A robot vacuum's front caster swivels on this upright piece, and the owner pulls the caster out by hand to clear hair. Heights count upward from the seat in the plastic fork where the piece stops: the fork grips it in a 3.92 mm bore from 0 to 6.2, with a recess 6.4 across and 1.3 deep below the seat, and the chassis socket runs from 6.2 to 19.2, narrowing from 4.35 to 4.12 mm. An O-ring of 3.2 x 0.7 must sit just above the socket and keep the caster from dropping out; at a sill the wheels can push with 28 N at the roller's axle, 12.8 below the seat. The swivel is greased, the fork itself carries the upright load, and 50,000 are used a year.

The bending load is worst at the socket's mouth: 28 N x 19 mm = 0.53 N m. On a 4 mm pin that is 85 MPa, which plain steel bears easily and plastic would not for long.

A pin with a head is the natural shape for cold heading, which wastes no metal at this volume. The head, 6 across and 1.3 high, fills the fork's recess and stops the pin at the seat. The shank is 0.08 mm larger than the fork's bore, so it stays pressed in while it turns freely in the socket.

A groove of 3.2 mm diameter and 1 mm width lies 19.2 to 20.2 above the seat. Its O-ring stands 0.3 mm proud of the shank, enough to catch on the socket's upper edge and yield to a pull. The groove lies beyond the socket, where nothing bends it.

CAD program (build123d, mm):

```python
"""Caster stem, drawn upside down: z = 0 is the seat, the head stands above it and the shank runs down to z = -23.
FORK_DECK, SOCKET_TOP, STEM_Z and STEM_RING_Z are heights above the floor, with the stem the right way up."""

from build123d import *

CUT = Mode.SUBTRACT
CASTER_D = 20
FORK_DECK = CASTER_D + 1.5
SOCKET_TOP = 42
STEM_D, STEM_L, STEM_HEAD, STEM_RING = 4, 23, (6, 1.3), (3.2, 0.7)  # an O-ring keeps the stem in its socket; stem and thrust face run in silicone grease
STEM_Z, STEM_RING_Z = FORK_DECK + STEM_HEAD[1], SOCKET_TOP + 0.5


def outline(*corners):
    """A closed sketch through (x, y), or (x, y, radius) for a rounded corner."""
    face = Face(Wire.make_polygon([c[:2] for c in corners]))
    for x, y, r in (c for c in corners if len(c) > 2 and c[2]):
        face = face.fillet_2d(r, [face.vertices().sort_by_distance((x, y, 0))[0]])
    return face


def turned(profile, start=0, end=360, at=(0, 0), mode=Mode.ADD):
    """Revolves (r, z) corners about an upright axis."""
    section = Pos(*at) * Rot(0, 0, start) * (Plane.XZ * outline(*profile))
    return revolve(section, Axis((*at, 0), (0, 0, 1)), end - start, mode=mode)


def band(r0, r1, z0, z1, flare=0):
    """A ring's section; with flare it grows taller outward."""
    rise = flare * (r1 - r0)
    return [(r0, z0), (r1, z0 - rise), (r1, z1 + rise), (r0, z1)]


def headed_profile(d, length, head):
    """A pin whose head bears on z = 0."""
    r, (wide, high) = d / 2, head
    return [(0, -length), (r - 0.3, -length), (r, -length + 0.5), (r, 0), (wide / 2, 0), (wide / 2, high - 0.3), (wide / 2 - 0.3, high), (0, high)]


STEM_GROOVE = (STEM_Z - STEM_RING_Z - 0.5, STEM_Z - STEM_RING_Z + 0.5)

with BuildPart() as stem:
    turned(headed_profile(STEM_D, STEM_L, STEM_HEAD))
    turned(band(STEM_RING[0] / 2, STEM_D, *STEM_GROOVE), mode=CUT)

result = stem.part
```
